- Lower jaw of a toy dinosaur, with ten teeth, about 48 mm from hinge to tip. It must fall open by its own weight and be shut by a sprung rod.
- Datum: hinge axis, on the centre plane. Bearings: 3.8 mm blind bores from 15.3 to 18.2 mm out on both sides.
- Rod: its line passes 15.25 mm above the axis, pitched 15 degrees nose up. A 2.4 mm cross pin in a 3.2 mm wide slot pulls rearward with up to 1.4 N and moves 2.6 mm each way from the middle, where it stands over the axis, square to the rod.
- The head's floor, about 10 mm above the axis, has a slot 8.8 mm wide, from 1.85 ahead of the axis to 7.15 behind it along the rod. Behind the axis the floor turns down into a wall, and the slot runs down this wall to an edge about 6 mm above the axis and 5 mm behind it, measured square to the rod and along it. This edge stops the jaw as it shuts, and the slot's front end as it opens.
- Shut, the rim slopes 5 degrees down to the front.
- A finger may meet 1 N at most at the front teeth.
- 200,000 a year, used indoors by children.

The rod's stroke of 2.6 mm on a lever of 15.25 mm turns the jaw about 10 degrees each way. The cross pin lies ahead of the lever and can only pull it shut. At the front teeth, 45.4 mm ahead of the axis, the spring's 1.4 N becomes 1.4 x 15.25/45.4 = 0.47 N.

The lever is 2.8 mm thick, to pass the rod's slot. A finger that forces the jaw should not load this thin end, so the lever's lower part is a heel 8 mm wide, which meets the end of the slot in the head.

Trunnions of 3.6 mm run with 0.2 mm of play, loose enough for the jaw to drop.

It is an ABS trough with walls of about 1.5 mm. They thicken to about 3 mm at the rear and under the front teeth, and the heel is about 5 mm thick, so sink marks may show there. Two mould halves form the outside, trunnions and lever. The core draws out upward, so all ten teeth stand along that pull, 3.3 mm thick at the foot and with rounded tips. The outline JAW_TRIM ends at 17 mm, above the highest tips at 16.2 mm. If it ended at 16 mm, it would cut the second, third and fourth teeth on each side flat, 0.2 to 0.35 mm below their tips, and take off most or all of the rounding.

The model, in FreeCAD:

```python
"""Jaw."""

import math
import FreeCAD as App
import Part
from FreeCAD import Vector

DRAFT = 1.0
HIP = (127.5, 72.5)
PITCH = 15.0


def turned(point, angle, about=(0, 0)):
    """A point of the side view, turned anticlockwise about the origin and moved to about."""
    c, s = math.cos(math.radians(angle)), math.sin(math.radians(angle))
    return (about[0] + point[0] * c - point[1] * s, about[1] + point[0] * s + point[1] * c, *point[2:])


def in_torso(point):
    return turned((point[0] - HIP[0], point[1] - HIP[1]), PITCH)


JAW_HINGE = (58.0, 89.0)
JAW_OPEN = 10.0  # as it stands, half of its travel
JAW_TILT = 5.0  # the jaw is drawn with its rim level, about its hinge; shut, the rim falls by this angle
JAW_RIM = 9.8
JAW_ROWS = [(-47.8, 7.5, 2.5, 9.4, 2.5, 0.6), (-46.5, 5, 5.4, 9.3, 5.4, 0.62), (-43.5, 3.6, 7.8, 9.2, 7.8, 0.66), (-36.5, 2.7, 10.6, 9, 10.6, 0.7), (-29, 1.3, 12.6, 9, 12.6, 0.7),
            (-16, -3.2, 14.3, 8, 14.3, 0.72), (-5, -5.2, 15, 6, 15, 0.82), (7, -5.2, 15, 6, 15, 0.86)]
JAW_ROOM = [(-44.1, 6.2, 3, 9.3, 3.1, 0.6), (-42, 5, 5.2, 9.2, 5.3, 0.66), (-36.5, 4.1, 7.4, 9, 7.5, 0.76), (-29, 2.6, 10.8, 9, 10.9, 0.74),
            (-16, -1.9, 12.8, 8, 13, 0.73), (-5, -3.9, 13.4, 6, 13.6, 0.82), (1, -3.5, 13.4, 6, 13.6, 0.84)]
JAW_TRIM = [(-47.5, 17), (-47.5, -8), (-2, -8), (4.2, -4, 4), (4.2, 4.5, 3), (-9, JAW_RIM + 0.4), (-9, 17)]  # its top clears the teeth
LOWER_TEETH = [(-45.4, 1.9, 6.2), (-43.3, 5.3, 6.4), (-39.7, 7.4, 6.4), (-35.7, 8.9, 6.2), (-31.7, 10, 5.9)]  # x, y, height
LOWER_TOOTH_D = 3.3
TRUNNION_D, TRUNNION_END, JAW_HEEL_HALF = 3.6, 18.0, 4.0
ROD_W = 13.2
ROD_T = 2.4


def contour(points, inset=0.0):
    """The wire of an outline with its corners rounded, set in all round by inset."""
    if sum(p[0] * q[1] - q[0] * p[1] for p, q in zip(points, points[1:] + points[:1])) < 0:
        points = points[::-1]
    count, corners = len(points), [Vector(p[0], p[1], 0) for p in points]
    sides = [corners[(k + 1) % count] - corners[k] for k in range(count)]
    ways = [Vector(side).normalize() for side in sides]
    turns = [math.atan2(ways[k - 1].cross(ways[k]).z, ways[k - 1].dot(ways[k])) for k in range(count)]
    radii = [p[2] if len(p) > 2 else 0 for p in points]
    takes = [r * math.tan(abs(t) / 2) for r, t in zip(radii, turns)]
    fits = [sides[k].Length / max(takes[k] + takes[(k + 1) % count], 1e-9) for k in range(count)]
    fits = [1 if fit > 0.9999 else 0.85 * fit for fit in fits]
    bends = []
    for k, (corner, turn) in enumerate(zip(corners, turns)):
        before, after = ways[k - 1], ways[k]
        inward = Vector(-before.y - after.y, before.x + after.x, 0) * (1 / (1 + before.dot(after)))
        corner = corner + inward * inset
        radius = radii[k] and max(radii[k] * min(fits[k - 1], fits[k]) - math.copysign(1, turn) * inset, 0.15)
        take = radius * math.tan(abs(turn) / 2)
        crown = corner + Vector(inward).normalize() * math.copysign(radius * (1 / math.cos(turn / 2) - 1), turn)
        bends.append((corner - before * take, crown, corner + after * take))
    edges = []
    for (start, crown, end), following in zip(bends, bends[1:] + bends[:1]):
        if (end - start).Length > 1e-6:
            edges.append(Part.Arc(start, crown, end).toShape())
        if (following[0] - end).Length > 1e-6:
            edges.append(Part.LineSegment(end, following[0]).toShape())
    return Part.Wire(edges)


def slab(points, start, end, draft=DRAFT):
    """A drafted extrusion of a side view from the height start to end, towards -y."""
    foot = contour(points).translated(Vector(0, 0, start))
    if draft:
        top = contour(points, abs(end - start) * math.tan(math.radians(draft))).translated(Vector(0, 0, end))
        solid = Part.makeLoft([foot, top], True, True)
    else:
        solid = Part.Face(foot).extrude(Vector(0, 0, end - start))
    return solid.rotated(Vector(0, 0, 0), Vector(1, 0, 0), 90)


def revolved(profile, at=(0, 0)):
    """A profile of (radius, height) revolved about the upright axis through at."""
    section = Part.Face(contour(profile).rotated(Vector(0, 0, 0), Vector(1, 0, 0), 90))
    return section.revolve(Vector(0, 0, 0), Vector(0, 0, 1), 360).translated(Vector(at[0], at[1], 0))


def pin(diameter, start, end, bevel):
    """A peg without draft, along -y."""
    r, way = diameter / 2, Vector(0, -1, 0)
    shank = Part.makeCylinder(r, end - bevel - start, way * start, way)
    return shank.fuse(Part.makeCone(r, r - bevel, bevel, way * (end - bevel), way))


def faired(rows, count):
    """Rows at even steps on smooth curves that never overshoot the given ones."""
    steps = [math.hypot(b[0] - a[0], b[1] - a[1], b[2] - a[2]) for a, b in zip(rows, rows[1:])]
    rates = [[(v - u) / h for u, v in zip(a, b)] for a, b, h in zip(rows, rows[1:], steps)]
    slopes = [rates[0], *([2 * p * q / (p + q) if p * q > 0 else 0 for p, q in zip(a, b)] for a, b in zip(rates, rates[1:])), rates[-1]]
    out = []
    for i in range(count):
        s, k = i * sum(steps) / (count - 1), 0
        while k < len(steps) - 1 and s > steps[k]:
            s, k = s - steps[k], k + 1
        t, h = s / steps[k], steps[k]
        out.append([(1 + 2 * t) * (1 - t) ** 2 * a + t * (1 - t) ** 2 * h * p + t * t * (3 - 2 * t) * b + t * t * (t - 1) * h * q
                    for a, b, p, q in zip(rows[k], rows[k + 1], slopes[k], slopes[k + 1])])
    return out


def hull(rows, base, count=22):
    """The left half of a domed body. Rows: x, crown, half width and height of the crease, half width at base, fullness."""
    wires = []
    for x, crown, half, crease, foot, full in faired(rows, count):
        rise = crown - crease
        dome = Part.BezierCurve()
        dome.setPoles([Vector(x, -half, crease), Vector(x, -half, crease + rise * full),
                       Vector(x, -half * full, crown - math.copysign(0.05 * half * full, rise)), Vector(x, 0, crown)])
        corners = [Vector(x, 0, crown), Vector(x, 0, base), Vector(x, -foot, base), Vector(x, -half, crease)]
        wires.append(Part.Wire([dome.toShape(), *(Part.LineSegment(a, b).toShape() for a, b in zip(corners, corners[1:]))]))
    return Part.makeLoft(wires, True, False, False, 8)


def jaw_outside():
    """The jaw falls open by its weight; the sprung pushrod shuts it by the lever, so a finger never takes the motor's force."""
    reach = ROD_W - in_torso(JAW_HINGE)[1]
    along = lambda a, b, *r: turned((a, b, *r), -PITCH - JAW_OPEN - JAW_TILT)
    gap = ROD_T / 2
    half = hull(JAW_ROWS, JAW_RIM + 8, count=18).common(slab(JAW_TRIM, -1, 20))
    half = half.fuse(pin(TRUNNION_D, 13, TRUNNION_END, bevel=0.4))
    lever = slab([(1.4, -2), (4, -2), along(3.6, reach - 5, 3), along(3.2, reach + 2.2, 0.8), along(gap, reach + 2.2, 0.4), along(gap, reach - 3, 3), (1.4, 5)], 0, 1.4, draft=0)
    heel = slab([(1.3, -2), (4.1, -2), along(3.7, reach - 5), along(3.5, reach - 3.6), along(gap - 0.3, reach - 3.6), (1.3, 5)], 0, JAW_HEEL_HALF, draft=0.5)  # takes a finger's force
    return half.fuse(lever).fuse(heel).removeSplitter()


def jaw_room():
    """Trough, rim and teeth: a core that draws out upward."""
    room = hull(JAW_ROOM, JAW_RIM + 10, count=16)
    room = room.fuse(Part.makeBox(48, 22, 10, Vector(-56, -22, JAW_RIM)))
    r = LOWER_TOOTH_D / 2
    for x, y, high in LOWER_TEETH:
        room = room.cut(revolved([(0, 3), (r + 0.1, 3), (r - 0.1, JAW_RIM + 0.55 * high, 6), (0.4, JAW_RIM + high, 0.4), (0, JAW_RIM + high)], (x, -y)))
    return room


outside = jaw_outside()
room = jaw_room()

half = outside.cut(room)
result = half.fuse(half.mirror(Vector(0, 0, 0), Vector(0, 1, 0))).removeSplitter()
Part.show(result)
```
